Across the lower end of each gripper finger lies a bar that carries the parts touching the bin. Its middle sits on the finger, an aluminium tube with a face 100 mm wide.

On the side toward the bin it carries two ledges, centred 234 mm either side of the middle and 7.5 mm below the bar's centre line. Each has two M8 threads, 24 mm apart along the bar. A guide pad goes on each end. It covers the last 22 mm, and has two M8 threads one above the other, 24 mm apart, 614 mm from the middle.

If a bin sits askew, one ledge may take the finger's whole 556 N push, straight away from the bin. The ledges also carry the 60 kg bin by its rim. Askew, it may hang on one ledge of each of the two fingers, with 294 N on each. The bar swings with the finger, so it should be light. It gets washed. 160 a year.

Light weight, and an aluminium finger to be welded to, lead to a hollow section in 6061-T6: 40 mm deep, 60 mm high, with 3 mm walls. It is sawn to 1250 mm, so each pad's threads lie 11 mm from an end.

With the whole push on one ledge, the lever from the finger's edge is 234 − 50 = 184 mm. The stress is 556 × 184 / 7010 mm³ = 15 MPa. The bin's weight on the same ledge bends the bar downward and adds 294 × 184 / 8910 mm³ = 6 MPa. Together that is 21 MPa, low enough for metal softened by welding.

The screws clamp only the wall toward the bin, so tightening cannot crush the tube. That wall has eight 9 mm holes. Opposite each, the back wall has a 14 mm hole that lets the M8 head and its key through. The pads' holes stand one above the other, and the ledges' lie side by side.

The pads close the bar's ends, and wash water enters by the back wall's holes. Without a drain it would stand up to 8 mm deep below the lowest of them, about a third of a litre. So the underside has an 8 mm hole 40 mm from each end, 14 mm clear of the pad, and the bar runs empty when the finger hangs plumb.

The part in CadQuery (millimetres):

```python
"""Jaw bar. z runs along it from one end, so its middle lies at z = 625; x points toward the bin, and y down."""

import cadquery as cq


def grid(xs, ys):
    return [(x, y) for x in xs for y in ys]


def both(size, centre=0):
    return centre - size, centre + size


CLEAR = {3: 3.4, 4: 4.5, 5: 5.5, 6: 6.6, 8: 9, 10: 11, 12: 13.5, 16: 17.5, 20: 22, 24: 26}  # ISO 273, medium

PAD_WIDTH = 30
PAD_Y = 618
LEDGE_Y = 234
LEDGE_Z = 202.5
JAW_BAR, JAW_BAR_Z, PAD_CHEEK = (40, 60, 3, 3), 210, 8  # the bar lies in a rebate of each pad, whose cheek closes its end
JAW_BAR_LENGTH = 2 * (PAD_Y - PAD_CHEEK) + PAD_WIDTH
PAD_BOLTS, PAD_ACCESS = grid(both(12), (0,)), 14  # they clamp the bar's inner wall
LEDGE_BOLTS = grid((0,), both(12))
BOLT_M = 8
JAW_BAR_DRAIN = (8, 40)  # diameter, and place from each end, clear of the pads


def box_tube(section, length):
    width, height, wall, corner = section
    return (
        cq.Workplane("XY")
        .rect(width, height)
        .extrude(length)
        .edges("|Z")
        .fillet(corner)
        .cut(cq.Workplane("XY").rect(width - 2 * wall, height - 2 * wall).extrude(length))
    )


PAD_BOLT_Y = PAD_Y - PAD_CHEEK / 2
WIDTH, HEIGHT, WALL, _ = JAW_BAR
MIDDLE = JAW_BAR_LENGTH / 2

# (y, z) of the bolts, with z from the bar's middle
BOLT_SPOTS = [
    (low + u, z + v)
    for spots, low, middle in ((PAD_BOLTS, 0, PAD_BOLT_Y), (LEDGE_BOLTS, JAW_BAR_Z - LEDGE_Z, LEDGE_Y))
    for z in both(middle)
    for u, v in spots
]

access_holes = (
    cq.Workplane("YZ", origin=(-WIDTH / 2, 0, MIDDLE))
    .pushPoints(BOLT_SPOTS)
    .circle(PAD_ACCESS / 2)
    .extrude(WALL)
)
bolt_holes = (
    cq.Workplane("YZ", origin=(WIDTH / 2, 0, MIDDLE))
    .pushPoints(BOLT_SPOTS)
    .circle(CLEAR[BOLT_M] / 2)
    .extrude(-WALL)
)
# The drains go through the underside
drains = (
    cq.Workplane("XZ", origin=(0, HEIGHT / 2, MIDDLE))
    .pushPoints(grid((0,), both(MIDDLE - JAW_BAR_DRAIN[1])))
    .circle(JAW_BAR_DRAIN[0] / 2)
    .extrude(WALL)
)

bar = box_tube(JAW_BAR, JAW_BAR_LENGTH).cut(access_holes).cut(bolt_holes).cut(drains)

result = bar
```
